A pool robot hangs on its floating cable when an owner hauls it out full of water. Two identical pieces must grip the cable and pass the pull to the robot's shell, so that none reaches the plug inside.

- Cable: 11 mm across, soft foamed jacket, running upright.
- Pull: 230 N upward, plus some twist.
- Shell: a level plate 3 mm thick with a fork open to one side. The fork ends in a 16.3 mm round seat on the cable's axis. Each side of its throat has a notch 0.6 mm deep.
- Room above the plate: 17 mm to each side of the cable's axis, 18 mm ahead of it, 24 mm high.
- Room under the plate: 17 mm all round the cable's axis, 20 mm deep.
- The gripped cable is pushed into the fork sideways and must stay there during assembly.
- Pool water, chlorine, salt.
- 60,000 pieces a year.

The pull is upward, so the bearing face belongs under the plate. Each half has a half-collar of 11.5 mm radius and 3 mm thickness below a 16 mm neck. It bears on the fork all round except at the open side, so 230 N is only a stress of 1 to 2 MPa.

Above the plate the pair forms a block 32 mm wide and 15 mm high. Five ribs in the groove stand 0.7 mm proud and bite into the soft jacket. The grip on wet foam still has to be pulled in a test.

One mould makes both halves: each has a clear hole on one side and a screw pilot on the other, 12.2 mm from the axis, so two screws go in from opposite faces. Small beads on the neck snap into the throat's notches. They hold the clamp during assembly and stop it turning. Acetal has the spring for that snap and hardly swells in water. Chlorine attacks it slowly, so it must be a copolymer grade, which stands chlorine better than the homopolymer.

The part in build123d (millimetres):

```python
"""Cable clamp. One of two like halves: Z = 0 is its split, the cable runs up along Y, and Y = 0 is the underside of the fork's plate. Its neck sits in the fork, and the collar under it takes the pull."""

import math
from build123d import *

CABLE_D = 11
ANCHOR_T = 3
CLAMP = (32, 9, 15)
CLAMP_NECK = 16
CLAMP_BEAD = 0.6
CLAMP_SCREW_X = 12.2
PILOT = {3.5: 2.8, 4.2: 3.4}  # for thread-forming screws


def lean(degrees):
    return math.tan(math.radians(degrees))


def cut(*tools):
    add(list(tools), mode=Mode.SUBTRACT)


def keep(tool):
    add(tool, mode=Mode.INTERSECT)


def outline(points):
    """A closed wire through corners (u, v), or (u, v, radius) where they are rounded."""
    spots, runs = [Vector(p[0], p[1]) for p in points], []
    for k, (p, b) in enumerate(zip(points, spots)):
        u, v = (spots[k - 1] - b).normalized(), (spots[(k + 1) % len(spots)] - b).normalized()
        half, r = math.radians(u.get_angle(v)) / 2, p[2] if len(p) > 2 else 0
        runs.append([b + u * (r / math.tan(half)), b + (u + v).normalized() * (r / math.sin(half) - r), b + v * (r / math.tan(half))] if r else [b])
    edges = []
    for run, following in zip(runs, runs[1:] + runs[:1]):
        edges += [Edge.make_three_point_arc(*run)] if len(run) > 1 else []
        edges.append(Edge.make_line(run[-1], following[0]))
    return Wire(edges)


def grown(points, by):
    """The corners of an outline that lies so much further out."""
    spots, out = [Vector(p[0], p[1]) for p in points], []
    turn = math.copysign(1, sum(a.cross(b).Z for a, b in zip(spots, spots[1:] + spots[:1])))
    for k, (p, b) in enumerate(zip(points, spots)):
        u, v = (b - spots[k - 1]).normalized(), (spots[(k + 1) % len(spots)] - b).normalized()
        move = (u + v).cross(Vector(0, 0, turn)) * (by / (1 + u.dot(v)))
        r = p[2] if len(p) > 2 else 0
        out.append((b.X + move.X, b.Y + move.Y, r and max(r + by * math.copysign(1, turn * u.cross(v).Z), 0.3)))
    return out


def oblong(w, h, r=0, at=(0, 0)):
    return [(at[0] + i * w / 2, at[1] + j * h / 2, r) for i, j in ((-1, -1), (1, -1), (1, 1), (-1, 1))]


def stacked(*levels):
    """A ruled loft through (wire, z) levels."""
    return Solid.make_loft([Pos(0, 0, z) * wire for wire, z in levels], ruled=True)


def drafted(points, z0, z1, draft=0.0, plane=Plane.XY):
    """An outline extruded from z0 to z1, narrowing by the draft angle on its way."""
    if draft:
        return plane * stacked((outline(points), z0), (outline(grown(points, -abs(z1 - z0) * lean(draft))), z1))
    return plane * Solid.extrude(Pos(0, 0, z0) * Face(outline(points)), (0, 0, z1 - z0))


def along(points, y0, y1, draft=0.0):
    """An outline (x, z) extruded along Y."""
    return drafted(points, -y0, -y1, draft, Plane.XZ)


def block(x, y, z):
    return Solid.make_box(abs(x[1] - x[0]), abs(y[1] - y[0]), abs(z[1] - z[0]), Plane((min(x), min(y), min(z))))


def turned(points, at=(0, 0), plane=Plane.XY):
    """A profile (r, z) revolved about an axis along the plane's Z."""
    return plane * Pos(at[0], at[1]) * Solid.revolve(Plane.XZ * Face(outline(points)), 360, Axis.Z)


def post(at, d, z0, z1, draft=1.0, plane=Plane.XY):
    """A round boss or hole of diameter d at z0, narrowing by the draft angle toward z1."""
    return turned([(0, z0), (d / 2, z0), (d / 2 - abs(z1 - z0) * lean(draft), z1), (0, z1)], at, plane)


def pilot(at, screw, z0, z1, plane=Plane.XY):
    """The hole for a thread-forming screw that enters at z0, with its lead-in."""
    r, way = PILOT[screw] / 2, math.copysign(1, z1 - z0)
    return turned([(0, z0 - way), (r + 0.5, z0 - way), (r + 0.5, z0), (r + 0.05, z0 + way * 0.6), (r + 0.05 - abs(z1 - z0) * lean(0.65), z1), (0, z1)], at, plane)


def both_sides(half):
    """A row that runs from the right to the middle, carried on to the left."""
    return [*half, *((-p[0], *p[1:]) for p in half[::-1] if p[0])]


(w, deep, h), neck, r = CLAMP, CLAMP_NECK / 2, CABLE_D / 2
low, high = -0.15, ANCHOR_T + 0.15
ribs = [p for y in (-1.5, 2.5, 6.5, 10.5, 14.5) for p in ((r, y - 1.2), (r - 0.7, y - 0.3), (r - 0.7, y + 0.3), (r, y + 1.2))]
axis = Plane((0, 0, 0), (1, 0, 0), (0, 1, 0))
with BuildPart() as clamp:
    add(turned([(0, low - 3.2), (neck + 3.5, low - 3.1), (neck + 3.5, low - 0.1), (neck, low), (neck, high), (neck + 0.6, high + 0.01), (neck + 0.6, high + h), (0, high + h + 0.1)], plane=axis))
    keep(block((-w, w), (-h, 2 * h), (0, deep + 4)))
    add(drafted(oblong(w, h, 2, (0, high + h / 2)), 0, 3, 0.6))
    add([post((-CLAMP_SCREW_X, high + h / 2), 7.4, 2, deep + 1), along(both_sides([(neck + CLAMP_BEAD, 0), (neck - 0.4, 1.7)]), low - 0.5, high + 0.5)])
    cut(turned([(0, low - 4), (r, low - 4), *ribs, (r, high + h + 1), (0, high + h + 1)], plane=axis))
    cut(post((CLAMP_SCREW_X, high + h / 2), 3.9, 0, 3, 0), pilot((-CLAMP_SCREW_X, high + h / 2), 3.5, 0, deep + 2))

result = clamp.part
```
